Behind the drive nut of a cartridge gun, one piece takes the thrust and keeps the plunger rod from turning. Distances run forward from the face of the rear plate on which it stands. The plate hangs on two tie rods, 31 mm to each side of the axis, and bends least if loaded near them. The thrust bearing's housing washer, 28 mm across with a 16 mm bore, seats at 11 mm. The nut's tail, 13.35 mm across, ends at 10.5 mm and needs a journal. The rod is 10 mm across with flats 7 mm apart. The plastic housing has a window of 49.6 x 11 mm at the plate, slightly wider forward, and a round recess 23.1 mm across from 8 to 10.5 mm. Thrust reaches 5.6 kN in a stall, and torque 5 Nm. The need is 20,000 a year.

The thrust arrives in a ring round the rod and should leave close to the tie rods. Two beams, each about 2 mm thick and up to 11 mm deep, run past the rod and end 24.5 mm from the axis, 6.5 mm short of the tie rods' centres. Their front edges slope away towards the tips, where the bending fades. In a stall, the strips beside the rod hole see roughly 800 MPa if the flange is ignored, so the steel is 42CrMo4, hardened.

Metal injection moulding makes it in one piece, where machining would take several set-ups. One core pin forms the 13.5 mm journal and the flatted hole, which keeps them in line.

The hole is 10 mm long and 7.15 mm across its flats, with chamfers for the thread's crests. The torque leaves through the beams' ends: over 49 mm, 5 Nm puts only about 100 N on the plastic window. A 15.8 mm spigot centres the bearing's washer with 0.2 mm of play.

CAD program (OpenSCAD, mm):

```openscad
/*
Rod guide. Seats the thrust bearing and the nut's tail. The rod's flats slide between its two beams, which carry the thrust to the ends of the rear plate.

Z runs rearward along the rod, and the face of the rear plate is at Z = 35.
*/

$fn = 96;
eps = 0.01;

PAD_Z = 35;
BEARING_H = 9;
BEARING_Z = 15;
SHOULDER_D = 23;
SEAT_Z = BEARING_Z + BEARING_H;
NUT_REAR = 24.5;
GUIDE_L = 49;
GUIDE_H = 11;
GUIDE_AF = 7.15;
GUIDE_D = 10.4;
GUIDE_TIP = 3.5;
GUIDE_FLANGE_T = 2.5;
GUIDE_DRAFT = 0.5;
GUIDE_LEAD = 0.5;
SPIGOT_D = 15.8;
SPIGOT_L = 3.2;
SPIGOT_CHAMFER = 0.3;
JOURNAL_D = 13.5;

floor = NUT_REAR + 0.5;
slot_x = (GUIDE_L + GUIDE_D + 3) / 2;
spigot_z = SEAT_Z - SPIGOT_L;

// An outline that is symmetric about the sketch's Y axis, from its right half.
function both_sides(points) = concat(
    [for (i = [len(points) - 1:-1:0]) [-points[i].x, points[i].y]],
    points
);

// The front edge of the guide's beams, as (X, Z).
function guide_profile() =
    both_sides([[SHOULDER_D / 2 + 0.5, SEAT_Z], [GUIDE_L / 2, PAD_Z - GUIDE_TIP]]);

// The right edge of the rod's passage, with lead-ins for the thread's crests.
function passage_edge(half) = [
    [half + GUIDE_LEAD, floor - eps],
    [half + GUIDE_LEAD, floor],
    [half, floor + GUIDE_LEAD],
    [half, PAD_Z - GUIDE_LEAD],
    [half + GUIDE_LEAD, PAD_Z],
    [half + GUIDE_LEAD, PAD_Z + eps]
];

// A rounded block from the seat to the pad, sized at the seat. It narrows rearward
// if taper > 0, and runs past both ends by over.
module drafted_block(l, w, r, taper, over = 0) {
    h = PAD_Z - SEAT_Z;
    translate([0, 0, SEAT_Z - over])
        hull()
            for (x = [-1, 1], y = [-1, 1])
                translate([x * (l / 2 - r), y * (w / 2 - r), 0])
                    cylinder(
                        h = h + 2 * over,
                        r1 = r + over * tan(taper),
                        r2 = r - (h + over) * tan(taper)
                    );
}

module beams() {
    difference() {
        drafted_block(GUIDE_L, GUIDE_H, 0.8, GUIDE_DRAFT);
        for (x = [-slot_x, slot_x])
            translate([x, 0, 0])
                drafted_block(GUIDE_L, GUIDE_AF - 0.3, 1.5, -GUIDE_DRAFT, eps);
    }
}

module side() {
    rotate([90, 0, 0])
        linear_extrude(2 * GUIDE_H, center = true)
            polygon(concat(guide_profile(), [[GUIDE_L / 2, PAD_Z], [-GUIDE_L / 2, PAD_Z]]));
}

module flange_and_spigot() {
    rotate_extrude()
        polygon([
            [0, spigot_z],
            [SPIGOT_D / 2 - SPIGOT_CHAMFER, spigot_z],
            [SPIGOT_D / 2, spigot_z + SPIGOT_CHAMFER],
            [SPIGOT_D / 2, SEAT_Z], // centres the bearing's housing washer
            [SHOULDER_D / 2, SEAT_Z],
            [SHOULDER_D / 2, SEAT_Z + GUIDE_FLANGE_T],
            [0, SEAT_Z + GUIDE_FLANGE_T]
        ]);
}

module journal() {
    rotate_extrude()
        polygon([
            [0, spigot_z - eps],
            [JOURNAL_D / 2 + SPIGOT_CHAMFER + eps, spigot_z - eps],
            [JOURNAL_D / 2, spigot_z + SPIGOT_CHAMFER],
            [JOURNAL_D / 2, floor],
            [0, floor]
        ]);
}

module flatted_passage() {
    intersection() {
        rotate_extrude()
            polygon(concat(
                [[0, floor - eps]],
                passage_edge(GUIDE_D / 2),
                [[0, PAD_Z + eps]]
            ));
        rotate([90, 0, 90])
            linear_extrude(2 * GUIDE_D, center = true)
                polygon(both_sides(passage_edge(GUIDE_AF / 2)));
    }
}

module guide() {
    difference() {
        union() {
            intersection() {
                beams();
                side();
            }
            flange_and_spigot();
        }
        journal();
        flatted_passage();
    }
}

guide();
```
